We need the closure for the electronics room of an outdoor wall charger. It must keep an IP54 seal, let a status light on the board behind it shine out at (−48.5, 54), and pass on as much as it can of 15 W of heat.

Datum: x from the centreline, y up from the box's lower rear edge, z 0 on the ten bosses that carry the lid. Their M3 inserts sit at x ±88, y 55, 127, 201 and 275, and at x 0, y 35 and 293. The room's rim is 2.4 mm wide, its top at z −2.8, its middle on a 159.6 × 241.6 mm rectangle centred at y 164. A sponge gasket, 4 × 4 mm, goes between. A metal cover's flat inner face lies at z 8.6. Two wall screws at (±52, 295) must stay within reach of a driver. Yearly need: 20,000.

Light has to pass and mains parts lie behind, which points to clear flame-retardant polycarbonate, moulded between two plates.

The plate is 2.5 mm thick. Left flat, it would stand 6.1 mm from the metal cover, and still air insulates well. So a 152 × 196 mm panel rises to z 8.1 and leaves 0.5 mm. It is hollow behind, which keeps the wall at 2.5 mm.

Two ribs form a 4 mm groove for the gasket. They reach z −4.5, so they straddle the rim by 1.7 mm and keep the sponge in place. The bosses stop the plate, and the gasket ends at 2.8 mm, squeezed by 30%.

Ten 3.6 mm holes follow the inserts; their pattern is 2 mm off symmetry, so the lid can't go on upside down. Two 11 mm cut-outs at the upper edge let the driver reach the wall screws.

CAD program (FreeCAD, mm):

```python
"""Lid."""

import FreeCAD as App
import Part
from FreeCAD import Vector
from math import radians, tan

DEPTH = 73
SKIN = 2.4
TUB_W, TUB_H, TUB_R, TUB_LOW, RIM = 162, 244, 10, 42, 2.4  # sealed room
TUB_MID = (0, TUB_LOW + TUB_H / 2)
LID_Z = 62
LID_T = 2.5
GASKET_W = 4
GASKET_H = 4
LID_X, LID_Y = 88, 129
PANEL_AT, PANEL_W, PANEL_H, PANEL_GAP = (0, 182), 152, 196, 0.5  # the lid's raised panel hands its heat to the cover
LID_SCREWS = [(s * LID_X, TUB_MID[1] + y) for s in (-1, 1) for y in (-109, -37, 37, 111)] + [(0, TUB_MID[1] + s * LID_Y) for s in (-1, 1)]  # the lid fits one way
WALL_SCREWS = [(-52, 295), (52, 295), (0, 20)]


def outline(w, h, r, z):
    """Rectangular wire with round corners, at height z."""
    x, y = w / 2 - r, h / 2 - r
    corners = [(x, y, 0), (-x, y, 90), (-x, -y, 180), (x, -y, 270)]
    arcs = [Part.makeCircle(r, Vector(cx, cy, z), Vector(0, 0, 1), a, a + 90) for cx, cy, a in corners]
    edges = []
    for i, arc in enumerate(arcs):
        edges += [Part.makeLine(arcs[i - 1].Vertexes[-1].Point, arc.Vertexes[0].Point), arc]
    return Part.Wire(edges)


def pad(at, w, h, r, z0, z1, draft):
    """Rectangular, w x h at z0, drafted toward z1."""
    d = abs(z1 - z0) * tan(radians(draft))
    p = Part.makeLoft([outline(w, h, r, z0), outline(w - 2 * d, h - 2 * d, r - d, z1)], True, True)
    return p.translated(Vector(*at, 0))


def rim_band(width, z0, z1, draft):
    """A ring that follows the middle of the housing's rim."""
    w, h, r = TUB_W - RIM, TUB_H - RIM, TUB_R - RIM / 2
    slim = width - 2 * abs(z1 - z0) * tan(radians(draft))
    outer = pad(TUB_MID, w + width, h + width, r + width / 2, z0, z1, draft)
    inner = pad(TUB_MID, w - slim, h - slim, r - slim / 2, z1, z0, draft)
    return outer.cut(inner)


def hole(x, y, r):
    """A cutter through the lid's plate."""
    return Part.makeCylinder(r, LID_T + 2, Vector(x, y, -1))


top = DEPTH - SKIN - PANEL_GAP - LID_Z
p = pad(TUB_MID, 2 * LID_X + 10, 2 * LID_Y + 8, 10, 0, LID_T, 2)
p = p.fuse(rim_band(GASKET_W + 3, 0, -GASKET_H - 0.5, 1)).removeSplitter()
p = p.cut(rim_band(GASKET_W, -GASKET_H - 0.5, 0, 1))
p = p.fuse(pad(PANEL_AT, PANEL_W, PANEL_H, 8, 0, top, 5)).removeSplitter()
p = p.cut(pad(PANEL_AT, PANEL_W - 2 * LID_T, PANEL_H - 2 * LID_T, 8 - LID_T, 0, top - LID_T, 5))
holes = [hole(x, y, 1.8) for x, y in LID_SCREWS]
holes += [hole(x, y + 1, 5.5) for x, y in WALL_SCREWS[:2]]  # ways for the screwdriver

result = p.cut(holes).removeSplitter()
Part.show(result)
```
